A battery box of about 35 kg hangs from a machinery skate by two brackets, each with two M6 screws through the box's 1.5 mm stainless front wall. When a crane lifts the skate, the box drops onto its stops, and each bracket then twists the wall with about 25 N m. Something behind the wall must spread this and give the screws their threads, since no spanner gets in there. The screws are 330 mm from the box's middle, 60 apart in height. The end wall's inner face is at 357.5. The battery's face stands 5.5 mm behind the front wall, out to 316 from the middle. The box must stay dry inside. The need is 600 a year.

With the screws 60 mm apart, 25 N m pulls on one of them with about 420 N. A 1.5 mm wall would dish under that and work loose.

A plate 65 x 100 mm and 4 thick spreads it, and clears the battery by 1.5 mm. It reaches right to the end wall, so it can be welded to both walls and passes the twist into the corner, the stiffest place of the box. It is stainless 304, like the walls it is welded to.

Two holes of 8.7 mm take M6 clinch nuts, which hold themselves while the screws are driven from outside. They are of hardened stainless, the kind made for stainless sheet, as ordinary ones don't bite into 304. The nuts stand 4 mm proud, but at 330 they are beyond the battery's end. The holes lie 5 mm off the plate's middle and evenly above and below its half height, so one laser-cut piece, turned round, serves both ends. It is tumbled to take off the burr.

The plate does not keep the box dry by itself: the nuts are open at the back, and water can creep in along the screws. Each screw therefore gets neutral-curing silicone sealant under its head, and a bead of it goes round the hole between bracket and wall. Acid-curing silicone would corrode the electrics. The screws are tightened while the sealant is wet, so that the metal still meets, and it is renewed whenever a bracket comes off.

The model, in build123d:

```python
"""Bracket backing, drawn flat about its own middle, which stands 325 from the box's middle.

x runs along the box toward the end wall, y along the plate's height; z = 0 is the face on the front wall.
"""

from build123d import *

SIDE_T = 10
ARM_X = 284
SHEET = 1.5
BOX_L = 718
BRACKET_X = ARM_X + SIDE_T + 1
BRACKET_BOLT, BRACKET_BOLT_ZS, CLINCH_HOLE = 35, (-30, 30), 8.7  # hardened stainless nuts, open at the back: the screws go in with sealant
BACKING_W, BACKING_H, BACKING_T = 65, 100, 4  # behind each bracket, welded to front wall and end wall
CUT = Mode.SUBTRACT
BACKING_X = BOX_L / 2 - SHEET - BACKING_W / 2

with BuildPart() as backing:
    with BuildSketch():
        Rectangle(BACKING_W, BACKING_H)
        with Locations(*[(BRACKET_X + BRACKET_BOLT - BACKING_X, z) for z in BRACKET_BOLT_ZS]):
            Circle(CLINCH_HOLE / 2, mode=CUT)
    extrude(amount=BACKING_T)

result = backing.part
```
